This open box stores a toy kit and, during play, carries its raised base. 50,000 a year. Datum: middle of the box at table level, x to the rear, z up.
- Lid: 130 mm square, with the inner faces of its rim 63.5 mm from the middle. Its edge rests at z = 38. It snaps shut on beads inside its rim, 0.26 mm high, 19 to 46 mm either side of each wall's middle.
- Two side latches sit on the rim at z = 42, centred at x = 24. Each has outer tabs at x = 4.5 and 43.5, with backs 65 mm from the middle. The tabs have channels 7.4 mm wide and 0.5 mm deep, and barbs that begin at z = 36.15. A latch holds against about 25 N.
- A card drum, 38 x 55 mm in plan and 72.9 mm high, stands in the front left corner. Its top is at z = 75.5 and it may drift sideways by 5 mm at most. In play the front wall of the raised base stands 1.5 mm behind it, at x = -21, from z = 43.5 up.
- It must survive drops from a table and stand flat.

The box must be tough, cheap and able to give a little at its snaps, so I mould it in PP with a 1.8 mm wall.

A ledge at z = 38 seats the lid. Above it a lip, 0.9 mm thick and 63.2 mm from the middle, leaves 0.3 mm a side inside the lid's rim. Four beads on the front and rear of the lip, 0.35 mm high, catch over the lid's beads by 0.3 mm. A shallow thumb panel in each of those walls gives a grip for opening.

On each side wall two lugs, 7 mm wide, reach 65.5 mm from the middle. They enter the latch channels with 0.2 mm a side, and the barbs catch 0.5 mm behind them. Their backs slope at 45 degrees.

The floor's top lies at 2.6 mm, which puts the drum's top at 75.5. A rib in the middle of the front wall stops the drum if it drifts more than about 4 mm out of its corner. The rib overlaps the drum by 2 mm, and the raised base, 1.5 mm behind the drum, keeps it from sliding back past the rib. The underside is sunk 0.8 mm within a rim, so the sprue's scar stays off the table.

The model, in CadQuery:

```python
"""Case."""

from math import radians, tan
import cadquery as cq

DRAFT = 1.0
RIB_DRAFT = 0.6
SIDE, CORNER = 130, 6
CASE_HALF, CASE_H, LEDGE_H, CASE_WALL, CASE_DRAFT = 64.1, 42, 38, 1.8, 2
CASE_FOOT, FOOT_RIM = 0.8, 2.6  # it stands on a rim, which keeps the sprue's scar off the table
CASE_FLOOR, LIP_OUT, LIP_IN = CASE_FOOT + CASE_WALL, 63.2, CASE_HALF - CASE_WALL
LIP_BEAD, LIP_BEAD_Y, LIP_BEAD_Z = 0.35, (20, 44), (1.6, 2.2, 2.6, 3.7)  # four beads keep the lid shut: each bites 0.3, and it opens at about 12 N
CASE_PANEL = (11, 7, 29)  # half widths at the ledge and at the foot, height of the foot
CASE_RIB_H = 28
LATCH_X = 89
TAB_PITCH = 39
CATCH_W = 7
CATCH = 0.5
CATCH_LAND = 1.8


def lean(height, draft=DRAFT):
    return abs(height) * tan(radians(draft))


def both_sides(half):
    return half + [(-x, y) for x, y in half[::-1]]


def square_section(half, z, radius):
    return cq.Sketch().rect(2 * half, 2 * half).vertices().fillet(radius).moved(cq.Location((0, 0, z)))


def beads(wall, rise, heights, span):
    """Two beads along each of two walls; wall: how far that face is from the middle, rise: outward from it."""
    sunk = wall - 0.5 * rise
    profile = [(sunk, heights[0]), *zip((wall, wall + rise, wall + rise, wall), heights), (sunk, heights[-1])]
    bead = cq.Workplane("XZ", origin=(0, -span[0], 0)).polyline(profile).close().extrude(span[1] - span[0])
    return bead.mirror("XZ", union=True).mirror("YZ", union=True)


def catch_lug(x, rim):
    """Lugs on both side walls for the tabs of the latches, down from the rim. Their backs slope at 45 degrees."""
    crest, root = SIDE / 2 + CATCH, CASE_HALF - 0.3
    profile = [(root, rim), (crest, rim), (crest - lean(CATCH_LAND), rim - CATCH_LAND), (root, rim - CATCH_LAND - crest + root)]
    lug = cq.Workplane("YZ", origin=(x, 0, 0)).polyline(profile).close().extrude(CATCH_W / 2, both=True)
    return lug.mirror("XZ", union=True)


def case_panel():
    top, foot, height = CASE_PANEL
    return (
        cq.Workplane("YZ", origin=(LIP_OUT, 0, 0))
        .polyline(both_sides([(foot, height), (top, LEDGE_H), (top, LEDGE_H + 1)]))
        .close()
        .extrude(3)
        .edges("|X")
        .edges("<Z")
        .fillet(2)
    )


def case_section(half, z):
    """A level of the case, whose corners all have one centre."""
    return square_section(half, z, CORNER - 1 - CASE_HALF + half)


foot, floor = CASE_HALF - lean(LEDGE_H, CASE_DRAFT), LIP_IN - lean(LEDGE_H - CASE_FLOOR, CASE_DRAFT)
room = (
    cq.Workplane("XY")
    .placeSketch(
        case_section(floor, CASE_FLOOR),
        case_section(LIP_IN, LEDGE_H),
        case_section(LIP_IN + lean(CASE_H - LEDGE_H, RIB_DRAFT), CASE_H),
    )
    .loft(ruled=True)
    .faces("<Z")
    .edges()
    .fillet(0.6)
)
lip = (
    cq.Workplane("XY")
    .placeSketch(case_section(LIP_OUT, LEDGE_H), case_section(LIP_OUT - lean(CASE_H - LEDGE_H, RIB_DRAFT), CASE_H))
    .loft(ruled=True)
)
recess = (
    cq.Workplane("XY")
    .placeSketch(
        square_section(foot - FOOT_RIM, 0, 1.5),
        square_section(foot - FOOT_RIM - lean(CASE_FOOT, 30), CASE_FOOT, 1.5),
    )
    .loft(ruled=True)
)
case = (
    cq.Workplane("XY")
    .placeSketch(case_section(foot, 0), case_section(CASE_HALF, LEDGE_H))
    .loft(ruled=True)
    .faces("<Z")
    .edges()
    .fillet(1.2)
    .union(lip)
    .cut(room)
    .cut(recess)
)

# thumb panels in the front and rear walls
panel = case_panel()
case = case.cut(panel).cut(panel.mirror("YZ"))

case = case.union(beads(LIP_OUT - 0.05, LIP_BEAD + 0.05, [LEDGE_H + z for z in LIP_BEAD_Z], LIP_BEAD_Y))
for x in (-TAB_PITCH / 2, TAB_PITCH / 2):
    case = case.union(catch_lug(LATCH_X - SIDE / 2 + x, LEDGE_H))

# a rib in the middle of each wall; the front one keeps the drum in its corner
ribs = (
    cq.Workplane("XY", origin=(0, 0, CASE_FLOOR))
    .polarArray(floor + (1.4 - 2.5) / 2, 0, 360, 4)
    .rect(2.5 + 1.4, 2 * 0.75)
    .extrude(CASE_RIB_H - CASE_FLOOR, taper=RIB_DRAFT)
)
case = case.union(ribs)

result = case
```
